Lit digits on a servo drive must be readable through a flap that keeps dust and stray fingers off five keys, opens upward by 92° by hand and stays where it is put. It closes the top 63 mm of a 76 mm wide front, with the panel face 1.8 mm behind the front plane, and hangs on 4.2 mm eyes whose axis lies 6 mm behind that plane and 4.4 mm below the roof. The eyes open outward in cheeks 1.8 mm thick, their outer faces 2.05 mm in from each side; on each face a cone 0.5 mm high, 3.3 mm from the axis, is there to rub on the flap, 10,000 of which are needed a year. Outside each cheek a bay for the flap's ear reaches 4.7 mm behind the axis and 4.9 mm below it. The front narrows by 0.6° a side towards the front plane, and its right-hand edge, seen from the front, is rounded to 3 mm; the flap follows both.

Polycarbonate can be smoked so that lit digits show through, and it bends without cracking, which the hinge needs. The flap is moulded front to rear, 1.6 mm thick, to lie just in front of the panel face.

An ear at each side reaches back round the cheek and carries a 4 mm pin pointing inward. Each pin enters its eye by about 1 mm, so the ears are spread by that much by hand as the flap is pushed on, for neither pins nor cheeks have a ramp to do it, and no separate hinge pin is needed. The pins stand 1.3 mm across the mould's draw, so each needs a lifter that moves inward by at least 1.5 mm to free it. The cones press the tips of the ears outward; this friction holds the flap at any angle.

The ears are rounded about the axis so that they turn in the panel's bays. The flap's edge above the axis lands on the roof at 92° and stops it. At the lower edge a finger tab, 8 mm wide, stands 3.5 mm proud. It is hollow behind, which keeps its sides to 1.8 mm, but the wall is up to 2.4 mm thick in front of the hollow and 2.6 mm above it, and may show a slight sink mark. Curving the hollow's floor to follow the tab's face, 1.6 mm behind it, would even the wall.

CAD program (build123d, mm):

```python
"""Keypad flap, shut, in the drive's frame: X runs from the front plane to the rear, Y from the right-hand side (seen from the front) to the left, Z up from the drive's underside; the roof is at Z = 252."""

import math
from functools import cache
from build123d import *

HEIGHT = 252
GAP = 0.2
PANEL_DEPTH, PANEL_W, PANEL_R = 23, 76, 3
LID_T, FLAP_FROM, FLAP_ARM = 1.6, 189, 4.4  # the arm is the flap's edge beyond its axis, which lands on the roof
FLAP_AXIS, FLAP_EAR = (LID_T + FLAP_ARM, HEIGHT - FLAP_ARM), (LID_T + 2 * FLAP_ARM, HEIGHT - 2 * FLAP_ARM)
FINGER_Y, FINGER_TOP, FINGER_OUT = (20, 28), 197, 3.5
FLAP_PIN_D = 4
FLAP_PIN_L = 1.3
SUB = Mode.SUBTRACT


def outline(points, plane=Plane.XY):
    """A face through (u, v) or (u, v, corner radius)."""
    face = Face(Wire.make_polygon([p[:2] for p in points]))
    for u, v, radius in (p for p in points if len(p) == 3):
        face = face.fillet_2d(radius, [face.vertices().sort_by_distance((u, v, 0))[0]])
    return plane * (face if face.normal_at().Z > 0 else -face)


def prism(x, y, z, pull=None, draft=1.0):
    """A box over three spans. With pull (0, 1, 2: X, Y, Z) it narrows by the draft from the first end of that span to the second."""
    spans = (x, y, z)
    if pull is None:
        return Solid.make_box(*(abs(b - a) for a, b in spans), Plane(origin=tuple(min(s) for s in spans)))
    u, v = (s for k, s in enumerate(spans) if k != pull)
    ends = []
    for at in spans[pull]:
        less = abs(at - spans[pull][0]) * math.tan(math.radians(draft))
        corners = [[u[0] + less, v[0] + less], [u[1] - less, v[0] + less], [u[1] - less, v[1] - less], [u[0] + less, v[1] - less]]
        ends.append(Wire.make_polygon([(*c[:pull], at, *c[pull:]) for c in corners]))
    return Solid.make_loft(ends, ruled=True)


def slab(x, y, z, mode=Mode.ADD, pull=None, draft=1.0):
    add(prism(x, y, z, pull, draft), mode=mode)


def pegs(d, places, along, length, mode=Mode.ADD, draft=0.0):
    """Round pins, bosses or holes, from each place along a direction."""
    tip = d / 2 - length * math.tan(math.radians(draft))
    planes = [Plane(origin=p, z_dir=along) for p in places]
    add([Solid.make_cone(d / 2, tip, length, p) if draft else Solid.make_cylinder(d / 2, length, p) for p in planes], mode=mode)


@cache
def panel_skin():
    with BuildPart() as part:
        slab((PANEL_DEPTH, 0), (0, PANEL_W), (0, HEIGHT), pull=0, draft=0.6)
        fillet(part.edges().filter_by(Axis.Z).group_by(Axis.X)[0].sort_by(Axis.Y)[0], PANEL_R)
    return part.part


EAR_T = LID_T + 0.25
EAR_GAP = 0.25
FLAP_PINS = [((FLAP_AXIS[0], EAR_T + GAP, FLAP_AXIS[1]), (0, -1, 0)), ((FLAP_AXIS[0], PANEL_W - EAR_T - GAP, FLAP_AXIS[1]), (0, 1, 0))]
FINGER_CORE = prism((LID_T, -1), (FINGER_Y[0] + LID_T, FINGER_Y[1] - LID_T), (FLAP_FROM + GAP + LID_T, FINGER_TOP - 2.5), 0, 5)


@cache
def make_keypad_flap():
    with BuildPart() as part:
        slab((0, LID_T), (0, PANEL_W), (FLAP_FROM + GAP, HEIGHT))
        ear = [(0, FLAP_EAR[1]), (FLAP_EAR[0], FLAP_EAR[1], FLAP_ARM - GAP), (FLAP_EAR[0], HEIGHT, FLAP_ARM - GAP), (0, HEIGHT)]
        for y in (0, PANEL_W - EAR_T):
            extrude(outline(ear, Plane.XZ.offset(-y)), -EAR_T)
        add(panel_skin(), mode=Mode.INTERSECT)
        slab((FLAP_EAR[0], LID_T), (EAR_T - 0.1, PANEL_W - EAR_T + 0.1), (FLAP_FROM, HEIGHT + 1), SUB, pull=0, draft=0.7)
        with BuildSketch(Plane.XZ.offset(-FINGER_Y[1])), Locations((0, FLAP_FROM + GAP)):
            Ellipse(FINGER_OUT, FINGER_TOP - FLAP_FROM - GAP)
        tab = extrude(amount=FINGER_Y[1] - FINGER_Y[0], mode=Mode.PRIVATE)
        add(tab & prism((0, -FINGER_OUT - 1), FINGER_Y, (FLAP_FROM + GAP, FINGER_TOP + 1), 0, 2))
        add(FINGER_CORE, mode=SUB)
        for place, way in FLAP_PINS:
            pegs(FLAP_PIN_D, [Vector(place) + Vector(way) * (EAR_GAP + 0.5)], -Vector(way), FLAP_PIN_L + 0.5)
    return part.part


result = make_keypad_flap()
```
